Joint between the two halves of a robot's mast; users open it with a hex key and lift the upper half out. Datum: the joint's middle, on the mast's axis (mm).
- Both tubes: 44.45 outside, wall about 2.4 here. They end 1 above and 1 below the datum. An inner spigot takes the bending.
- Lower tube: a 4 mm hole, 24 below the datum. Upper tube: a 4.1 mm notch, open at its end, reaching 26.5 above, on the same side.
- The halves must fit one way only.
- When the upper half is off, the joint must stay fixed to the lower.
- Loads: 23 N·m of twist; 500 N of pull if someone lifts the robot by its head.
- Dusty site. 100 a year.

The collar must hold two tubes and let go of just one. I mill it from 6061 aluminium, 58 mm high and 50.8 mm across, bored 44.6 mm to slide over drawn tube.

One slit runs down the front, with a pair of lugs and an M5 screw at each end. Cross slits, 9 mm above and below the middle, run from the front to 8 mm behind the axis and free the two clamping bands from the ring between them. Each screw then closes its own band, and loosening the upper one leaves the lower tight. Between the lugs the collar is plain.

With 3 kN in a screw and friction of 0.15, a band can hold up to 2π × 3 × 0.15 = 2.8 kN of pull, or about 60 N·m of twist.

Opposite the slit, two 4 mm holes take pressed pins, 24 mm from the middle. They enter the tubes' hole and notch and fix the angle. If the friction is lost, a pin carries 23 N·m / 22 mm = 1 kN, which is 83 MPa in shear.

The model, in build123d:

```python
"""Mast collar."""

from functools import cache
from build123d import *

mast_d = 44.45
collar_bore = mast_d + 0.15
key_z = 24
collar_d, collar_h, lug_h, lug_w, lug_x, clamp_x, slit, cross_slit_z = 50.8, 58, 17, 18, 35, 29, 1.6, 9
clearance = {2.5: 2.9, 3: 3.4, 4: 4.5, 5: 5.5, 6: 6.6}
tight = 0.02  # the hole of a pressed dowel is reamed so much under size
ABOVE = (Align.CENTER, Align.CENTER, Align.MIN)


def rounds(points, d, z0, z1, plane=Plane.XY, mode=Mode.ADD):
    with Locations(plane), Locations(*[(x, y, (z0 + z1) / 2) for x, y in points]):
        Cylinder(d / 2, abs(z1 - z0), mode=mode)


def drill(points, d, z0, z1, plane=Plane.XY):
    rounds(points, d, z0, z1, plane, Mode.SUBTRACT)


def block(x, y, z0, l, w, h, mode=Mode.ADD):
    with Locations((x, y, z0)):
        Box(l, w, h, align=ABOVE, mode=mode)


O = [(0, 0)]
clamp_screws = [(clamp_x, side * (collar_h - lug_h) / 2) for side in (-1, 1)]


@cache
def make_mast_collar():
    with BuildPart() as p:
        with BuildSketch() as plan:
            Circle(collar_d / 2)
            Rectangle(lug_x, lug_w, align=(Align.MIN, Align.CENTER))
            fillet([v for v in plan.vertices() if 0 < v.X < collar_d / 2], 8.2)
        extrude(amount=collar_h / 2, both=True)
        drill(clamp_screws, 9.5, lug_w / 2, collar_d, Plane.XZ)
        block(collar_d / 2 + 10.2, 0, lug_h - collar_h / 2, 20, collar_d, collar_h - 2 * lug_h, Mode.SUBTRACT)
        drill(O, collar_bore, -collar_h / 2, collar_h / 2)
        chamfer(p.edges().filter_by(GeomType.CIRCLE).filter_by(lambda e: abs(e.radius - collar_bore / 2) < 0.1), 0.5)
        block(collar_d / 2, 0, -collar_h / 2, collar_d / 2, slit, collar_h, Mode.SUBTRACT)
        for side in (-1, 1):
            block(collar_d / 2 - 8, 0, side * cross_slit_z - slit / 2, collar_d, collar_d, slit, Mode.SUBTRACT)
        drill(clamp_screws, clearance[5], 0, collar_d, Plane.XZ)
        drill(clamp_screws, 5, 0, -collar_d, Plane.XZ)
        drill([(0, -key_z), (0, key_z)], 4 - tight, -collar_d, 0, Plane.YZ)
    return p.part


result = make_mast_collar()
```
